Each suction pad of a glass lifter hangs on a stem that lets it give by 6 mm. Heights are from the glass, with the pad hanging at rest.

The pad's aluminium disc has its top at 44 mm, with an M16 thread going 23 mm down. A fixed steel boss stands from 50 to 95 mm. It is bored 20 mm, but opened to 29 mm up to 67 mm for a spring around the stem. On top of the boss rests a washer, 3 mm thick with a 17 mm hole, under an M16 lock nut 19.6 mm high. Washer and nut must be tightened against the stem, not against the boss.

The pad pulls with 785 N, or pushes sideways with 785 N at the glass. The stem must be screwed firmly into the disc with a hand tool from above. There is some dust. Ten per lifter make 1,200 a year.

The stem is a sliding pin with a thread at each end, turned from C45 bar.

The middle is 19.85 mm in diameter, which gives 0.15 mm of play in the boss, and 51 mm long. It reaches from the disc's top to the boss's top, so its lower shoulder seats on the disc and its upper one carries the washer. The nut can then be tightened fully while the pad stays free to rise 6 mm.

The lower M16 thread is 20 mm long and stays clear of the end of the disc's thread. The upper one is 25 mm, for washer and nut. Each has a 3 mm relief at its shoulder.

The lower relief, 13 mm in diameter, is the weakest section. A side load of 785 N x 44 mm = 34.5 N m gives 160 MPa there, even without help from the shoulder. An 8 mm hexagon socket in the top takes the key.

The part in OpenSCAD (millimetres):

```openscad
// Pad stem, upright; z = 0 is its lower shoulder, on the disc's top, 44 mm above the glass.

$fn = 96;
eps = 0.01;

M16 = [16, 2];
// edge break and thread relief of turned pieces; pilot hole under a key socket
CHAMFER = 0.5;
RELIEF = 3;
CHIP_ROOM = 2;
DISC_TOP_Z = 44;
STEM_D = 20;
STEM_PLAY = 0.15;
STEM_THREAD = 20;
STEM_TOP_THREAD = 25;
STEM_KEY = [8, 8];
PAD_BOSS_Z = 50;
PAD_BOSS_H = 45;

function reversed(points) = [for (i = [len(points) - 1 : -1 : 0]) points[i]];

// Outline of a stud that stands on a shoulder at start: relief, thread and lead-in. A negative length points down.
function threaded_end(thread, start, length) =
    let (r = thread[0] / 2, root = r - 0.75 * thread[1], way = sign(length))
    [
        [root, start],
        [root, start + way * RELIEF],
        [r, start + way * RELIEF],
        [r, start + length - way * (r - root)],
        [root, start + length]
    ];

module hexagon(across) {
    circle(r = across / 2 / cos(30), $fn = 6);
}

// A broached hexagon socket over its pilot hole.
module key_socket(z, across, depth) {
    translate([0, 0, z - depth])
        linear_extrude(depth + eps)
            hexagon(across);

    // half a facet's turn keeps the pilot hole's corners off the hexagon's flats
    translate([0, 0, z - depth - CHIP_ROOM])
        rotate(180 / $fn) {
            cylinder(d = across, h = CHIP_ROOM + eps);
            translate([0, 0, -0.3 * across])
                cylinder(r1 = 0, r2 = across / 2, h = 0.3 * across);
        }
}

STEM_L = PAD_BOSS_Z + PAD_BOSS_H - DISC_TOP_Z;

r = (STEM_D - STEM_PLAY) / 2;

difference() {
    rotate_extrude()
        polygon(concat(
            [[0, -STEM_THREAD]],
            reversed(threaded_end(M16, 0, -STEM_THREAD)),
            [[r, 0], [r, STEM_L - CHAMFER], [r - CHAMFER, STEM_L]],
            threaded_end(M16, STEM_L, STEM_TOP_THREAD),
            [[0, STEM_L + STEM_TOP_THREAD]]
        ));
    key_socket(STEM_L + STEM_TOP_THREAD, STEM_KEY[0], STEM_KEY[1]);
}
```
